Three small inductive sensors watch a rim on the drawbar of a milling spindle. Each needs a holder that lets it be set through a hatch. Heights are from the rear support's face, radii from the spindle's axis.
- Sensor: M5 thread, 20 mm long, lying radially, with its tip at radius 27.5. Two nuts, 8 mm across flats and 2.5 mm thick, clamp it. Its cable is moulded on.
- Sensor heights: 25, 30.5 and 33 mm, each adjustable. One holder must suit all three.
- The sensors stand 25 degrees apart.
- Support: flat from radius 47 to 59, with a recess inside that and a wall outside it. Two M3 threads for each sensor lie at radius 54, 4.5 degrees to either side of it.
- An encoder wheel of radius 32.5 turns below the sensors. A cable shelf begins at height 45.
- Dry, purged air; vibration from milling.
- 900 a year.

An angle cut by laser from 2 mm stainless sheet and bent once does this without a tool, and 304 needs no coating.

The upright stands at radius 37 mm. That grips the sensor near the middle of its length and stays 4.5 mm clear of the encoder wheel. The foot is 21 mm long, since it has to reach outward across the recess to the two M3 threads. Its corners end 0.5 mm short of the support's wall.

The upright is 39 mm high and has a 5.5 mm slot from a height of 17.25 mm to its open top. All three sensor heights lie within it, with the nuts fully on the sheet. Because the slot is open, a sensor drops in with its nuts and cable already on, as long as the cable shelf isn't fitted yet.

At 15 mm wide, neighbouring brackets clear each other by 1.4 mm at their inner corners. The bend has an inside radius of 2 mm, one sheet thickness.

CAD program (build123d, mm):

```python
"""Sensor bracket. Its foot lies on z = 0, the support's face; x runs outward from the upright's inner face, at radius 37."""

from math import cos, radians, sin
from build123d import *

CAP = {2.5: (4.5, 2, 2.9, 5), 3: (5.5, 2.5, 3.4, 6), 4: (7, 3, 4.5, 7.5),  # ISO 4762: head, key, hole, counterbore
       5: (8.5, 4, 5.5, 9.5), 6: (10, 5, 6.6, 10.5), 8: (13, 6, 9, 14.5)}
BRACKET_R, BRACKET_T, BRACKET_W, BRACKET_FOOT, BRACKET_H = 37, 2, 15, 21, 39
BRACKET_SLOT = 5.5
BRACKET_SLOT_AT = 20
BRACKET_HALF = 4.5
DECK_CIRCLE = 108
BRACKET_HOLE = DECK_CIRCLE / 2 * cos(radians(BRACKET_HALF)) - BRACKET_R, DECK_CIRCLE / 2 * sin(radians(BRACKET_HALF))

with BuildPart() as bracket:
    with BuildSketch(Plane.XZ) as angle:
        Rectangle(BRACKET_FOOT, BRACKET_T, align=Align.MIN)
        Rectangle(BRACKET_T, BRACKET_H, align=Align.MIN)
        for at, radius in [(0, 2 * BRACKET_T), (BRACKET_T, BRACKET_T)]:
            fillet(angle.vertices().sort_by_distance((at, at, 0))[0], radius)
    extrude(amount=BRACKET_W / 2, both=True)
    with BuildSketch(Plane.YZ):
        SlotCenterPoint((0, BRACKET_H), (0, BRACKET_SLOT_AT), BRACKET_SLOT)
    extrude(amount=BRACKET_T, mode=Mode.SUBTRACT)
    with Locations(BRACKET_HOLE, (BRACKET_HOLE[0], -BRACKET_HOLE[1])):
        Hole(CAP[3][2] / 2, 2 * BRACKET_T)

result = bracket.part
```
